Floor of the open recess into which a hospital cart's lamp head folds. Datum: floor level at the cart's middle; y rear, z up, mm.

- Head: tilts about an axis at y 105, z 1000. Folded, its flat face slopes down toward the front at 38°, 38 from the axis, and rests on 6 mm rubber bumpers.
- Below: a metal beam, top at z 895, y 55 to 155, with M5 threads at (±95,83), (±95,127), (±150,75), (±150,135). The outer four also clamp brackets up to 5.4 thick; the inner four have 0.5 shims.
- A turning shaft with a 65 mm collar rises at y 105. Its seal runs on a 78 mm ring bonded round it.
- A key must reach screws at (-133,70), (-133,100), (-80,100).
- Side walls at x ±166.3, front and rear covers: all bonded and sealed to this piece.
- Disinfectant runs in; a drain spout of 7 mm bore lies at y -233.
- 150 a year.

Liquid must not get through, so the recess floor is one piece without joints: pressure-formed flame-retardant ABS, 3.5 mm thick. Deck, slope and hollows all open upward, so it leaves the mould cleanly.

The slope is set by the folded head. It runs at 38°, one bumper height under the head's face, from the deck at z 904 down to z 680 at the drain, its low end. A two-step hollow lies in its upper part.

The deck is high enough for the outer brackets to fit between it and the beam. Round the shaft it drops by 5 mm into a 250 x 96 mm well, whose underside meets the shims. A 70 mm hole clears the collar and leaves the 78 mm ring 4 mm of seat all round.

A closed well holds nearly 0.1 l of disinfectant, up to 5 mm deep, against the shaft's seal and over the screws. So a channel, its floor 40 mm wide and level with the well's at z 899, runs through the front rim to the slope, and only a film stays on the level floor. At that width liquid enters on both sides of the 78 mm ring, which all but touches the well's front wall. The channel's underside, at z 895.5, still clears the beam by 0.5 mm.

Eight 5.5 mm holes take the screws. Three of 8 mm give the key its way and are plugged afterwards. The sides stop 0.2 mm from the walls, for adhesive.

The model, in CadQuery:

```python
"""Liner."""

import math
import cadquery as cq

PAN_Y = 105
TILT_Z = 1000
STOW = 128
WALL = 3.5
SEAM_X = 170
BOND = 0.2
BODY_ROWS = [
    (40, -269, 281, -261, 284, 280, 259, 267, 54, 54, 42),
    (180, -263, 270, -251, 275, 270, 248, 256, 66, 80, 40),
    (290, -257, 256, -241, 267, 261, 239, 247, 78, 104, 38),
    (420, -254, 238, -231, 257, 250, 228, 235, 78, 124, 36),
    (560, -253, 224, -224, 243, 237, 216, 223, 72, 138, 35),
    (640, -251, 221, -219, 237, 231, 212, 219, 70, 140, 35),
    (785, -238, 216, -199, 234, 230, 212, 218, 66, 136, 35),
    (880, -212, 206, -170, 229, 226, 208, 215, 58, 124, 35),
    (960, -168, 195, -126, 213, 209, 194, 202, 50, 100, 35),
    (1020, -102, 180, -72, 192, 186, 150, 162, 44, 68, 32),
    (1050, -42, 162, -18, 171, 166, 116, 128, 40, 40, 26),
    (1066, -6, 136, 10, 142, 138, 94, 104, 36, 24, 20),
]
FLANK_Y = 52
GIRTH = (0, 150, 320, 590, 650, 850)  # mm round the waist, from the front's middle, at which front, corner, flank, rear corner and back begin and end
SHOULDER_SWELL = [(0, 0), (300, 0), (400, 14), (500, 26), (590, 26), (650, 20), (700, 0), (850, 0)]
SWELL_Z = [(0, 700), (300, 820), (420, 885), (500, 900), (590, 858), (650, 845), (850, 845)]
SPINE_RAMP, SPINE_H = (4.52, 4.55), 1.5  # a band down the middle of the back: where its edge begins and ends round the skin, and how far it stands proud
FIELD_SLOPE = 24
TAB_AT = (150, 75)
LEDGE_SCREW_AT = (150, 135)
DRAIN_Y = -233
DRAIN_SPOUT = (7, 30)
DECK_Z, KNEE_ROUND = 904, 6
SLOPE = STOW - 90
PAD_H = 6
RECESS_X = SEAM_X - WALL - BOND
PAD_FIELD_AT = 219  # its middle lies so far down the slope from the tilt axis
PAD_FIELD = [(296, 230, 28, 2), (266, 200, 18, 5)]  # two steps: width, length, corner radius, depth
WELL, WELL_HOLE, WELL_SLOPE = (250, 96), 70, 30
CHANNEL = (40, 90)  # the well's outlet to the slope: its floor's width, and its reach forward from the shaft's axis, out past the slope
DECK_SHIM = (5.3, 10, 0.5)  # between liner and stringer at each deck screw
FACE_Y = -38
UPPER_Z = 895  # top face of the beam (stringer) under the liner
KEY_PLUG = 8
CLEAR = {3: 3.4, 4: 4.5, 5: 5.5, 6: 6.6, 8: 9, 12: 13}
SIDES = (-1, 1)

WELL_Z = UPPER_Z + DECK_SHIM[2] + WALL
DECK_SCREWS = [(sx * 95, PAN_Y + sy * 22) for sx in SIDES for sy in SIDES]
TAB_SCREWS = [(side * TAB_AT[0], TAB_AT[1]) for side in SIDES]
LEDGE_SCREWS = [(side * LEDGE_SCREW_AT[0], LEDGE_SCREW_AT[1]) for side in SIDES]
KEY_PLUGS = [(-133, 70), (-133, 100), (-80, 100)]


def smooth(table, at):
    """The values at a place, on curves through the table's rows that never overshoot them."""
    k = min(max(sum(row[0] <= at for row in table) - 1, 0), len(table) - 2)
    a, b = table[k], table[k + 1]
    h = b[0] - a[0]
    t = (at - a[0]) / h

    def slope(j, i):
        rates = [(q[i] - p[i]) / (q[0] - p[0]) for p, q in zip(table[max(j - 1, 0):j + 1], table[max(j - 1, 0) + 1:j + 2])]
        p, q = rates[0], rates[-1]
        return 2 * p * q / (p + q) if p * q > 0 else 0

    return [(1 + 2 * t) * (1 - t) ** 2 * a[i] + t * t * (3 - 2 * t) * b[i] + h * t * (1 - t) * ((1 - t) * slope(k, i) - t * slope(k + 1, i)) for i in range(1, len(a))]


def girth(u):
    k = min(max(int(u), 0), 4)
    return GIRTH[k] + (u - k) * (GIRTH[k + 1] - GIRTH[k])


def spine(u):
    return SPINE_H * min(max((u - SPINE_RAMP[0]) / (SPINE_RAMP[1] - SPINE_RAMP[0]), 0), 1)


def skin(u, z):
    """A point on the cabinet's right half. u runs 0 to 5: front, front corner, flank, rear corner, back."""
    front, x1, y1, x2, x3, y3, back, across, along, rear = smooth(BODY_ROWS, z)
    p0, p1, p2, p3, p4 = complex(0, front), complex(x1, y1), complex(x2, FLANK_Y), complex(x3, y3), complex(0, back)
    a, b, c, d = (p + (q - p) / abs(q - p) * run for p, q, run in ((p1, p0, across), (p1, p2, along), (p3, p2, rear), (p3, p4, rear)))
    k = min(max(int(u), 0), 4)
    start, bend, end = ((p0, (p0 + a) / 2, a), (a, p1, b), (b, p2, c), (c, p3, d), (d, (d + p4) / 2, p4))[k]
    t = u - k
    way = (1 - t) * (bend - start) + t * (end - bend)
    over = z - smooth(SWELL_Z, girth(u))[0]
    fall = math.hypot(over / (240 if over < 0 else 170), 0.07)
    swell = smooth(SHOULDER_SWELL, girth(u))[0] * (math.hypot(1.07 - fall, 0.1) + 1.07 - fall) / 2
    out = -1j * way / abs(way)
    p = (1 - t) ** 2 * start + 2 * t * (1 - t) * bend + t * t * end + out * spine(u) + out.real * swell
    return cq.Vector(p.real, p.imag, z)


def on_skin(x, z, low, high):
    """The skin's point and way outward at x and z, for u between low and high."""
    for _ in range(30):
        u = (low + high) / 2
        low, high = (u, high) if (skin(u, z).x < x) == (u < 2.5) else (low, u)
    here = skin(u, z)
    return here, (skin(u + 1e-3, z) - here).cross(skin(u, z + 0.1) - here).normalized()


def dish(plane, width, length, radius, depth, inset=0, slope=FIELD_SLOPE):
    """A hollow with sloping walls, its rim on the plane; with inset, the same hollow seen from behind a wall of that thickness."""
    sections = []
    for height in (1, -depth - inset):
        grow = height / math.tan(math.radians(slope)) + inset / math.sin(math.radians(slope)) + 1e-3
        section = cq.Sketch().rect(width + 2 * grow, length + 2 * grow).vertices().fillet(radius + grow)
        sections.append(section.moved(cq.Location(cq.Vector(0, 0, height))))
    return cq.Workplane(plane).placeSketch(*sections).loft(ruled=True)


SLOPE_NORMAL = cq.Vector(0, -math.sin(math.radians(SLOPE)), math.cos(math.radians(SLOPE)))
SLOPE_PLANE = cq.Plane(cq.Vector(0, PAN_Y, TILT_Z) + SLOPE_NORMAL * (FACE_Y - PAD_H), cq.Vector(1, 0, 0), SLOPE_NORMAL)


def slope_z(y, inset=0):
    return SLOPE_PLANE.origin.z + (y - SLOPE_PLANE.origin.y) * math.tan(math.radians(SLOPE)) - inset / math.cos(math.radians(SLOPE))


def floor_block(inset, bottom=600):
    """All that lies under the recess's floor and deck."""
    top = DECK_Z - inset
    knee = SLOPE_PLANE.origin.y + (top - slope_z(SLOPE_PLANE.origin.y, inset)) / math.tan(math.radians(SLOPE))
    return (
        cq.Workplane("YZ")
        .polyline([(-270, slope_z(-270, inset)), (knee, top), (240, top), (240, bottom), (-270, bottom)])
        .close()
        .extrude(190, both=True)
        .edges(cq.selectors.NearestToPointSelector((0, knee, top)))
        .fillet(KNEE_ROUND - inset)
    )


def liner_body(inset):
    body = floor_block(inset)
    field = cq.Plane(SLOPE_PLANE.toWorldCoords((0, -PAD_FIELD_AT)), cq.Vector(1, 0, 0), SLOPE_NORMAL)
    for wide, long, radius, depth in PAD_FIELD:
        body = body.cut(dish(field, wide, long, radius, depth, inset))
    well_depth = DECK_Z - WELL_Z
    body = body.cut(dish(cq.Plane((0, PAN_Y, DECK_Z)), *WELL, 14, well_depth, inset, WELL_SLOPE))
    width = CHANNEL[0] + 2 * well_depth / math.tan(math.radians(WELL_SLOPE))
    return body.cut(dish(cq.Plane((0, PAN_Y - CHANNEL[1] / 2, DECK_Z)), width, CHANNEL[1], 14, well_depth, inset, WELL_SLOPE))


def liner_edges():
    """Seen from above, the right halves of the liner's front and rear edges: they end a millimetre inside the covers."""
    front, rear = [], []
    for x in (0, 60, 110, 140, RECESS_X - BOND):
        y = -230
        for _ in range(4):
            here, out = on_skin(x, slope_z(y), 0, 1.9)
            y = here.y - (WALL + 1) / out.y
        front.append((x, y))
        here, out = on_skin(x, DECK_Z, 3.2, 5)
        rear.append((x, here.y - (WALL + 1) / out.y))
    return front, rear[::-1]


def liner_outline():
    front, rear = liner_edges()
    right = front + rear
    return right + [(-x, y) for x, y in right[-2:0:-1]]


outline = cq.Workplane("XY", origin=(0, 0, 620)).polyline(liner_outline()).close().extrude(DECK_Z + 10 - 620)

liner = (
    liner_body(0)
    .intersect(outline)
    .cut(liner_body(WALL))
    .copyWorkplane(cq.Workplane("XY", origin=(0, 0, DECK_Z)))
    .pushPoints([(0, PAN_Y)])
    .hole(WELL_HOLE)
    .pushPoints(DECK_SCREWS + TAB_SCREWS + LEDGE_SCREWS)
    .hole(CLEAR[5])
    .pushPoints(KEY_PLUGS)
    .hole(KEY_PLUG)
    .pushPoints([(0, DRAIN_Y)])
    .hole(DRAIN_SPOUT[0])
)

result = liner
```
